A hardened screw ends each stroke of a handling unit by striking an aluminium bracket. The bracket needs a face that does not wear.

1. Bracket: a hole of 6 mm, 7 mm deep, with a 0.3 mm chamfer. The bracket's nearest edge is 4.5 mm from the hole's axis.
2. Screw: in line with the hole, with a flat ring-shaped tip 4.6 mm in diameter.
3. The screw stops 1 mm above the bracket's face.
4. Force up to 51 N, with a light blow at every cycle; the end must repeat within 0.05 mm.
5. It never has to come out in service.
6. Indoor air, 600 a year.

The blow should go into the bracket's flat face, not into the bottom of a hole. The piece is therefore a small mushroom: a collar 9 mm wide and 1 mm thick rests on the bracket, flush with its nearest edge. Around the chamfered hole about 29 mm² bear, so 51 N gives less than 2 MPa on the aluminium.

The shank only keeps it in place. It is 5.9 mm in diameter and 6 mm long in a 7 mm hole. That leaves 0.05 mm all round for retaining compound, and 1 mm below for the surplus. Its end is chamfered.

Stainless 420 is turned, shank first and then the stop face, and hardened through to 50 HRC. It resists wear and needs no plating, which the screw would break through. The collar stands 2.2 mm beyond the screw's tip all round, so small errors of position don't matter.

CAD program (CadQuery, mm):

```python
"""Stop sleeve. A hardened seat for the stop screw. Origin on the hole's axis in the bracket's face, Z out of the hole."""

import cadquery as cq

STOP_SLEEVE_D, STOP_SLEEVE_L, STOP_COLLAR_D, STOP_COLLAR_T, BOND_GAP = 6, 6, 9, 1, 0.1


def turned(profile):
    """A solid of revolution about Z from (diameter, z) points."""
    return (
        cq.Workplane("XZ")
        .polyline([(d / 2, z) for d, z in profile])
        .close()
        .revolve(360, (0, 0), (0, 1))
    )


shank = STOP_SLEEVE_D - BOND_GAP
result = turned([
    (0, -STOP_SLEEVE_L),
    (shank - 0.6, -STOP_SLEEVE_L),
    (shank, 0.8 - STOP_SLEEVE_L),
    (shank, 0),
    (STOP_COLLAR_D, 0),
    (STOP_COLLAR_D, STOP_COLLAR_T),
    (0, STOP_COLLAR_T),
])
```
